- Purpose: hangs a payload rail under the flat bottom plate of a camera aircraft. There are two hangers on each of two rails.
- Datum: the rail's axis. The rail is a 12 mm thin-walled tube and must slide out for repair.
- The plate's underside is 70 mm above the axis. It offers 3.2 mm holes 17 mm inboard and 3 mm outboard of it.
- Payload: 3.7 kg on four hangers. At twice the weight each carries about 18 N downward; allow 10 N sideways at the rail.
- At the rear hangers a thin cable passes lengthways above the rail, 24 mm from its axis.
- Mass counts, since the piece flies.
- Quantity: 6,000 a year.

Pulling down is easy; the sideways 10 N decides the shape. At 70 mm it makes 0.7 N m, which the two screws, 20 mm apart, resist with 35 N each. So the hanger widens upward into a triangle that reaches both screws.

The whole outline is flat, so I laser-cut it from 10 mm aluminium plate. One large window leaves two webs, 3.5 and 4 mm wide, saves weight and lets the cable through. The bar above the window is 9 mm deep, enough for M3 threads 7.5 mm deep.

The rail sits in a reamed 12.05 mm bore with 3 mm walls at its sides. A 1.5 mm slit opens it downward, and an M3 screw across the slit, 11.5 mm below the axis, pinches the tube. The outline steps in on one side there and gives the screw's head a flat seat. Loosening that screw frees the rail while the hanger stays on the plate.

CAD program (build123d, mm):

```python
"""Rail hanger."""

from build123d import *

M2, M25, M3, M4 = 2, 2.5, 3, 4
CLEAR = {M2: 2.2, M25: 2.7, M3: 3.2, M4: 4.2}
PLATE_T = 2
FLOOR_Z = 292.5
UNDER_Z = FLOOR_Z - PLATE_T
RAIL_D = 12
RAIL_Z = FLOOR_Z - 72
RAIL_BORE, RAIL_DROP, SLIT = RAIL_D + 0.05, UNDER_Z - RAIL_Z, 1.5
HANGER_T = 10
HANGER_SCREWS = (-17, 3)
HANGER_EDGE = [(-9, -16, 1), (6, -16, 1), (6, -8, 1), (9, -5, 2), (9, RAIL_DROP, 1), (-22, RAIL_DROP, 1), (-22, RAIL_DROP - 9, 5), (-9, 8, 10)]
HANGER_WINDOW = [(-5.5, 11, 2), (5.5, 11, 2), (5.5, RAIL_DROP - 9, 2), (-18, RAIL_DROP - 9, 2)]
HANGER_PINCH = -11.5
X = Vector(1, 0, 0)
Y = Vector(0, 1, 0)
STANDING = (Align.CENTER, Align.CENTER, Align.MIN)


def outline(corners, plane=Plane.XY):
    """A sketch through corners (x, y) or (x, y, radius)."""
    turn = sum(a[0] * b[1] - b[0] * a[1] for a, b in zip(corners, [*corners[1:], corners[0]]))
    with BuildSketch(plane) as sketch:
        Polygon(*[c[:2] for c in corners[::1 if turn > 0 else -1]], align=None)
        for x, y, radius in (c for c in corners if len(c) > 2):
            fillet(sketch.vertices().sort_by_distance((x, y, 0))[0], radius)
    return sketch.sketch


def panel(x0, x1, y0, y1, radius=0, plane=Plane.XY):
    """A sketch of a rectangle between its edges."""
    return outline([(x, y, radius) if radius else (x, y) for x, y in ((x0, y0), (x1, y0), (x1, y1), (x0, y1))], plane)


def disc(d, at=(0, 0), plane=Plane.XY):
    with BuildSketch(plane) as sketch:
        with Locations(at):
            Circle(d / 2)
    return sketch.sketch


def holes(mouths, way, d, depth):
    """Drills the piece being built from each mouth along way."""
    with Locations(*[Plane(mouth, z_dir=way).location for mouth in mouths]):
        Cylinder(d / 2, depth, align=STANDING, mode=Mode.SUBTRACT)


def hanger_section():
    return outline(HANGER_EDGE) - outline(HANGER_WINDOW) - disc(RAIL_BORE) - panel(-SLIT / 2, SLIT / 2, -RAIL_DROP, 0)


def make_rail_hanger():
    section = hanger_section()
    with BuildPart() as hanger:
        extrude(section, HANGER_T / 2, both=True)
        holes([(x, RAIL_DROP, 0) for x in HANGER_SCREWS], -Y, M3, 7.5)
        holes([(0, HANGER_PINCH, 0)], X, CLEAR[M3], RAIL_D)
        holes([(0, HANGER_PINCH, 0)], -X, M3, RAIL_D)
    return hanger.part


result = make_rail_hanger(*())
```
